We need the rear half of a toy robot's pelvis, 100,000 a year. It meets the front half on the vertical plane through the hip axis; the front half will follow your joint, which must open again for service.

Datum: middle of the hip axis, on that plane.
- Hips: 8.2 mm balls centred 8.2 mm to each side, on 4.6 mm stems pointing outward. They turn about the hip axis and swing 20° in any direction. Behind each ball, centred 2.05 mm inboard of it, sits a friction ring of 4 mm bore and 2 mm cord, to be squeezed 15 to 20%.
- Waist post: collar top 6.6 mm up, 12.2 mm across, 2.3 mm thick, its underside rising to 1.3 mm below the top at the rim. Below it a T-shaped foot 6 mm wide: a neck 7 mm fore and aft, then a bar 11 mm long, from 4.3 to 6.3 mm below the collar's top.
- The thighs' collars begin 12.15 mm from the middle, after a 0.3 mm chamfer that starts on the stem at 11.85 mm.

Loads, 10 s each: 90 N outward on a leg, 0.45 N m about the waist. Indoor use.

The balls must go in sideways to their stems, so each half carries half of both sockets, and everything draws straight off the joint plane. I mould it in ABS.

A lip that clears the stem at 20° has a radius of 3.32 mm, which leaves 0.78 mm of catch on the ball's radius of 4.1 mm. Over both halves that is 18 mm², so 90 N gives a mean 5 MPa. The socket's radius is 4.2 mm, which squeezes the ring by about 19%. Funnels at the joint face lead the ring in.

The T-slot's flanks run along the draw, so waist torque cannot push the halves apart. About 1.1 mm of wall remains between slot and sockets.

For service I use two 2 mm tapping screws, 5.6 mm apart below the post, with their heads in wells on 3 mm floors. Between them a tapered key, 1.1 mm wide and 2 mm high, locates the front half. The bosses end 10.8 mm from the middle. At 11 mm they clear the thighs at rest, but the edge of each mouth meets the chamfer at the collar's root at about 18.4° of swing, 1.6° short of the need. At 10.8 mm the edge still stands 0.04 mm short of the chamfer at 20°, where the mouth's flare stops the stem. The lip is then 0.2 mm thick at its edge, but 1.7 mm at the ball's radius, where 90 N shears it at only 2 MPa. I ask the front half's designer to end its bosses at 10.8 mm too.

CAD program (build123d, mm):

```python
"""Pelvis back, from the middle of the hip axis: x across, y up, z forward."""

import functools
import math
from build123d import *

WAIST_Z = 36.4
HIP_X, HIP_Z = 8.2, 29.8
BALL_SWING = 20
DRAFT, CORE_DRAFT, LEAD_IN = 1, 0.6, 30
PLAY = 0.1
STRETCH = 0.1  # of a ring's bore on its seat
HIP_BALL = (8.2, 4.6, 4, 2, 1.05)
CLEAR = 2.3
WELL = 4.4
FLOOR = 2
COLLAR_D = 12.2
COLLAR_H = 2.3
POST_W = 6
POST_NECK = 7
POST_FOOT = 4.3
POST_FLANGE = 2
PELVIS_FRONT = (
    (0, 8.7, -6.5, 6.5, 0, 6, 6),
    (2.5, 8.6, -6.4, 6.4, 0, 6, 6),
    (5, 8.4, -5.8, 5.8, 0, 6, 6),
    (7, 7.9, -4.5, 4.5, 0, 6, 6),
    (8.2, 7, -2.7, 2.7, 0, 6, 6))
PELVIS_BACK = tuple((-0.9 * z, *rest) for z, *rest in PELVIS_FRONT)
PELVIS_END, HIP_MOUTH = 10.4, 10.8  # the mouth clears the chamfer of the thigh's collar at full swing
PELVIS_SCREWS, PELVIS_FLOOR = ((2.8, -3.3), (-2.8, -3.3)), 3
PELVIS_KEY = (-0.55, 0.55, -5.2, -1.2, 0.5)


def oval(z, x0, x1, y0, y1, mid, full_above, full_below, rise=0):
    """A face at height z that is widest at y = mid. Fullness 2 is an ellipse, 6 nearly a rectangle; rise lifts the upper corners."""
    points = []
    for k in range(32):
        u, v = math.cos(k * math.pi / 16), math.sin(k * math.pi / 16)
        full, high = (full_above, y1 - mid) if k < 16 else (full_below, mid - y0)
        r = (abs(u) ** full + abs(v) ** full) ** (-1 / full)
        points.append(Vector((x0 + x1 + (x1 - x0) * r * u) / 2, mid + (high + rise * (k < 16) * abs(r * u) ** 3) * r * v, z))
    points *= 2
    lean = [(8 * (points[k + 1] - points[k - 1]) - points[k + 2] + points[k - 2]) / 12 for k in range(40)]
    return Face(Wire([Edge.make_spline(points[k:k + 9], [lean[k], lean[k + 8]], parameters=list(range(9)), scale=False) for k in (4, 12, 20, 28)]))


def section(row, inset=0, z=None):
    depth, half, bottom, top, *form = row
    return oval(depth if z is None else z, inset - half, half - inset, bottom + inset, top - inset, *form)


def lofted(faces, ruled=False):
    return Solid.make_loft([face.outer_wire() for face in faces], ruled)


@functools.cache
def skin(rows, under=0):
    """The body of a half shell, or what lies so far under its surface; this runs a little past the seam."""
    if not under:
        return lofted([section(row) for row in rows])
    way = math.copysign(1, rows[-1][0])
    faces = [section(rows[0], under, -0.2 * way)]
    for before, row, after in zip(rows, rows[1:], rows[2:] + rows[-1:]):
        fall = (2 * (before[1] - after[1]) + before[3] - before[2] - after[3] + after[2]) / 4
        slope = math.atan2(fall, abs(after[0] - before[0]))
        across, along = (math.tan(math.pi / 4 - slope / 2), 1) if row is after else (math.cos(slope), math.sin(slope))
        faces.append(section(row, under * across, row[0] - way * under * along))
    return lofted(faces)


def outline(points, grow=0, z=0):
    """A face from corners (x, y) or (x, y, radius), listed anticlockwise, and grown all round."""
    corners = [Vector(p[0], p[1], z) for p in points]
    moved = []
    for before, corner, after in zip(corners[-1:] + corners, corners, corners[1:] + corners[:1]):
        a, b = ((q - p).normalized().cross(Vector(0, 0, 1)) for p, q in ((before, corner), (corner, after)))
        moved.append(corner + (a + b) * (grow / (1 + a.dot(b))))
    face = Face(Wire.make_polygon(moved))
    for point, corner in zip(points, moved):
        if len(point) > 2:
            face = face.fillet_2d(point[2] + grow, [face.vertices().sort_by_distance(corner)[0]])
    return face


def rectangle(x0, x1, y0, y1, *radius):
    (x0, x1), (y0, y1) = sorted((x0, x1)), sorted((y0, y1))
    return [(x, y, *radius) for x, y in ((x0, y0), (x1, y0), (x1, y1), (x0, y1))]


def taper(length, draft=DRAFT):
    return abs(length) * math.tan(math.radians(draft))


def block(points, root, tip, draft=DRAFT, grow=0):
    """A rib, pad or pocket along z: the outline holds at its tip, and the draft widens it toward its root."""
    return lofted([outline(points, grow + taper(tip - root, draft), root), outline(points, grow, tip)], ruled=True)


def pin(at, d, root, tip, draft=CORE_DRAFT):
    """A boss, peg or cored hole along z: d holds at its tip, and the draft widens it toward its root."""
    plane = Plane((*at, root), x_dir=(0.8, 0.6, 0), z_dir=(0, 0, tip - root))
    if not draft:
        return Solid.make_cylinder(d / 2, abs(tip - root), plane)
    return Solid.make_cone(d / 2 + taper(tip - root, draft), d / 2, abs(tip - root), plane)


def lead_in(at, d, face, way):
    """A funnel, d across at a face, that guides a peg or the cord of an O-ring past an edge."""
    deep = 0.65 * d
    return pin(at, d - 2 * taper(deep, LEAD_IN), face - way * PLAY, face + way * deep, LEAD_IN)


def turned(points):
    """A body of revolution about z from corners (r, z) or (r, z, radius), listed anticlockwise."""
    return Solid.revolve(Plane.XZ * outline(points), 360, Axis.Z)


def both_sides(shape):
    return [shape, shape.mirror(Plane.YZ)]


def screw_well(at, face, mouth, floor=FLOOR):
    """A well for a screw's head, and the hole through its floor to the face where the shells meet."""
    way = math.copysign(1, mouth - face)
    return [pin(at, WELL, mouth, face + way * floor), pin(at, CLEAR, face + way * (floor + 1), face - way, 0)]


UPRIGHT = Rot(-90, 0, 0)  # turns z into a shell's y


def post_foot(reach, neck=POST_NECK / 2, grow=0):
    """A T with its bar fore and aft. It is a taper fit in both shells, and its flanks lie along their draw, so that twist does not prise them apart."""
    front = rectangle(-POST_W / 2, POST_W / 2, -POST_FOOT - POST_FLANGE, -1.6)
    with BuildPart() as foot:
        loft([outline(front, grow - taper(z, CORE_DRAFT), z) for z in (-reach, 0, reach)], ruled=True)
        for way in (1, -1):
            add(block(rectangle(-POST_W, POST_W, grow - POST_FOOT, 0), way * (reach + 1), way * (neck + grow), CORE_DRAFT), mode=Mode.SUBTRACT)
    return foot.part


def collar_underside(grow=0):
    return [(0, -COLLAR_H - 0.1 - grow), (4.8, -COLLAR_H + 0.1 - grow), (COLLAR_D / 2 + grow, -1.3 - grow)]


def post_seat(y, reach, grow=0):
    """The room for a swivel post's collar and foot in the link below it."""
    rim = COLLAR_D / 2 + PLAY + grow
    collar = turned([*collar_underside(grow), (rim, -1.1), (rim, 1), (0, 1.3)])
    return Pos(0, y) * (UPRIGHT * collar + post_foot(reach, POST_NECK / 2 + PLAY / 2, grow))


def ball_seats(joint, x, way, grow=0):
    """Both sockets. The O-ring presses the ball against the lip, and the flared mouth stops the stem; funnels at the seam guide the ring in."""
    d, stem, bore, cord, seat = joint
    r, lip_angle = d / 2 + PLAY, math.asin(stem / d) + math.radians(BALL_SWING)
    lip_x, lip_r = d / 2 * math.cos(lip_angle), d / 2 * math.sin(lip_angle)
    centre, flat = lip_x - math.sqrt(r * r - lip_r * lip_r), r - 0.35
    lip, floor = (lip_x, lip_r + grow), (centre - flat, math.sqrt(r * r - flat * flat) + grow)
    with BuildPart() as socket:
        with BuildSketch(Plane(origin=(0, 0, 0), x_dir=(1, 0, 0), z_dir=(0, way, 0))):
            with BuildLine():
                Polyline(lip, (lip_x + 1.5, lip[1] + taper(1.5, BALL_SWING)), (lip_x + 1.7, 0), (floor[0] - 0.05, 0), floor)
                RadiusArc(floor, lip, r)
            make_face()
        revolve(axis=Axis.X)
        add([lead_in((-seat - cord / 2, side * (bore + STRETCH + cord) / 2), cord + PLAY, 0, way) for side in (1, -1)])
    return both_sides(Pos(x, 0) * socket.part)


def pelvis_shell(rows):
    way = math.copysign(1, rows[-1][0])
    with BuildPart() as shell:
        add(skin(rows))
        with BuildSketch():  # stepped hip bosses
            add(both_sides(outline([(7, 0), (HIP_MOUTH + 0.1, 0), (HIP_MOUTH, 3.7), (PELVIS_END, 5.15, 0.5), (9.5, 5.3), (9.4, 5.95, 0.4), (7, 6.1)])))
        revolve(axis=Axis((0, 0, 0), (way, 0, 0)), revolution_arc=180)
        add([post_seat(WAIST_Z - HIP_Z, abs(rows[-1][0]) - 1.7), *ball_seats(HIP_BALL, HIP_X, way)], mode=Mode.SUBTRACT)
    return shell.part


with BuildPart() as pelvis:
    add(pelvis_shell(PELVIS_BACK))
    loft([outline(rectangle(*PELVIS_KEY), grow, z) for grow, z in ((0.02, 0), (0, 1.6), (-0.25, 2))], ruled=True)  # the key that locates it on the front
    for at in PELVIS_SCREWS:
        add(screw_well(at, 0, -9, PELVIS_FLOOR), mode=Mode.SUBTRACT)

result = pelvis.part
```
